- Joins a motor's magnet ring to the sun gear of a robot joint that reverses in every stroke; low inertia counts.
- Datum: front end of the rear bearing's seat; z rearward.
- Bearing 6802: 15 mm bore, z = 0 to 5; its outer ring is pressed into a fixed seat of 23.99 mm. Another bearing locates the rotor, so this one must float.
- Sun: 12-tooth involute shank, module 0.8, 20 degrees, profile shift 0.3, teeth thinned by 0.04 mm, tips ground to 10.4 mm, entering from the front and ending at z = 7.8.
- Magnet ring: a recess of 84 mm bore, z = 6.8 to 8.8.
- Code disc: 30 mm across, 1.8 mm thick, rear face at z = 9.9.
- Fixed parts in front end at z = 5.8 (radius 10.75 to 30) and z = 6.3 (coils, radius 32.6 to 39.2).
- Torque 5.7 N m peak, 2,400 rpm.
- Eight a year; the shop has no wire eroder.

Mass near the rim costs the most inertia, so the hub is a thin wheel in 7075-T6. Its web is 2 mm thick, as deep as the magnet ring's recess, and stays 0.5 mm behind the coils. Between radius 19 and 39 only six spokes remain, each 6 mm wide. At peak torque each carries about 33 N and bends with some 27 MPa.

Bore, bearing seat and rim are turned in one chucking, so the magnets run true to the seat. The seat is 5.2 mm long for a 5 mm ring; that 0.2 mm keeps the hub's shoulder off the ring. The gap alone doesn't make the bearing float: the outer ring is pressed into the housing, and on a seat of 15.00 mm the inner ring would be tight too, so that the two bearings could load each other endwise. The seat is therefore turned to between 14.95 and 14.96 mm, and the hub slides in the inner ring, so that the other bearing alone locates the rotor.

Of the 0.04 mm that this leaves at least, the pressed-in sun takes up to 0.016 mm by swelling the seat, 60 degrees of warming takes 0.010 mm, as aluminium grows more than the steel ring, and a bore at its lower limit takes 0.008 mm. That still leaves 0.006 mm to slide in. At the loose end the play is 0.05 mm, which lets the hub stray 0.025 mm from the bearing's middle. The inner ring can creep round on the seat, so the seat is greased, and looked at for wear whenever the joint is open.

The sun is pressed into a matching spline, which needs no key or glue. Its flanks see about 23 MPa. The spline runs right through, so it can be broached, as the last cut. A recess 0.7 mm deep centres the code disc, which is glued in, as is the magnet ring.

CAD program (CadQuery, mm):

```python
"""Rotor hub. Z points forward here, against the brief's z, whose zero lies at Z = -20.2."""

from math import acos, cos, degrees, hypot, pi, radians, sin, tan
import cadquery as cq

LEAD = 0.3  # lead-in chamfer of the bearing seat and the rim
TIGHT = 0.02
MODULE_M = 0.8
SUN_TEETH = 12
SHIFT = 0.3
BACKLASH = 0.04
REAR_BEARING, REAR_BEARING_Z, FLOAT = (15, 24, 5), -25.2, 0.2  # 6802; its rear face; gap between its inner ring and the hub's shoulder
REAR_SEAT_Z = REAR_BEARING_Z + REAR_BEARING[2]
IRON_R = 42
WEB_Z, WEB_T, SPOKES, SPOKE_W, SPOKE_R = -27, 2, 6, 6, (19, 39)
SPLINE_D = 10.4
SPLINE_BORE = 9.1
SPLINE_LEAD = 0.8
DISC_D = 30
DISC_Z = -28.3
SLIP = 0.04


def polar(radius, angle):
    """A point on a circle."""
    return radius * cos(radians(angle)), radius * sin(radians(angle))


def broken(corners):
    """A turned outline from corners (r, z) or (r, z, chamfer)."""
    points = []
    for before, (r, z, *size), after in zip(corners[-1:] + corners, corners, corners[1:] + corners[:1]):
        for other in (before, after) if size else ():
            step = size[0] / hypot(other[0] - r, other[1] - z)
            points.append((r + (other[0] - r) * step, z + (other[1] - z) * step))
        if not size:
            points.append((r, z))
    return points


def gear_outline(teeth, shift, backlash, tip, root):
    """An involute wheel of 20 degrees with a tooth on +X."""
    pitch = MODULE_M * teeth / 2
    base = pitch * cos(radians(20))

    def involute(a):
        return tan(a) - a

    thick = (MODULE_M * (pi / 2 + 2 * shift * tan(radians(20))) - backlash) / (2 * pitch) + involute(radians(20))

    def at(r, side, turn):
        half = degrees(thick - involute(acos(min(base / r, 1))))
        return polar(r, turn * 360 / teeth + side * half)

    middle = (root + tip) / 2
    wheel = cq.Workplane("XY").moveTo(*at(root, -1, 0))
    for k in range(teeth):
        wheel = (
            wheel.threePointArc(at(middle, -1, k), at(tip, -1, k))
            .threePointArc(at(tip, 0, k), at(tip, 1, k))
            .threePointArc(at(middle, 1, k), at(root, 1, k))
            .threePointArc(at(root, 0, k + 0.5), at(root, -1, k + 1))
        )
    return wheel.close()


HUB_SEAT_R = (REAR_BEARING[0] - SLIP) / 2  # slides in the inner ring, so that the bearing floats; turned to 0 / -0.01 on the diameter
HUB_SHOULDER_R = REAR_BEARING[0] / 2 + 1.2
ROTOR_HUB = [(SPLINE_BORE / 2, REAR_SEAT_Z, SPLINE_LEAD), (HUB_SEAT_R, REAR_SEAT_Z, LEAD), (HUB_SEAT_R, REAR_BEARING_Z - FLOAT), (HUB_SHOULDER_R, REAR_BEARING_Z - FLOAT),
             (HUB_SHOULDER_R, WEB_Z + 0.5), (SPOKE_R[0] - 2, WEB_Z + 0.5), (SPOKE_R[0] - 1.5, WEB_Z), (IRON_R - SLIP / 2, WEB_Z, LEAD), (IRON_R - SLIP / 2, WEB_Z - WEB_T),
             ((DISC_D + SLIP) / 2, WEB_Z - WEB_T), ((DISC_D + SLIP) / 2, DISC_Z), (SPLINE_BORE / 2, DISC_Z)]


def spline_spaces():
    """Tight on the tips and flanks of the sun's shank; the flanks see 23 MPa at peak torque."""
    return gear_outline(SUN_TEETH, SHIFT, BACKLASH + TIGHT / 2, (SPLINE_D - TIGHT) / 2, SPLINE_BORE / 2 + TIGHT)


hub = cq.Workplane("XZ").polyline(broken(ROTOR_HUB)).close().revolve(360, (0, 0, 0), (0, 1, 0))

windows = (
    cq.Workplane("XY", origin=(0, 0, WEB_Z))
    .circle(SPOKE_R[1])
    .circle(SPOKE_R[0])
    .extrude(-WEB_T)
    .polarArray((SPOKE_R[0] + SPOKE_R[1]) / 2, 0, 360, SPOKES)
    .rect(SPOKE_R[1] - SPOKE_R[0] + 4, SPOKE_W)
    .cutBlind(-WEB_T)
    .edges("|Z")
    .fillet(4.5)
)

spline = spline_spaces().extrude(REAR_SEAT_Z - DISC_Z).translate((0, 0, DISC_Z))

result = hub.cut(windows).cut(spline)
```
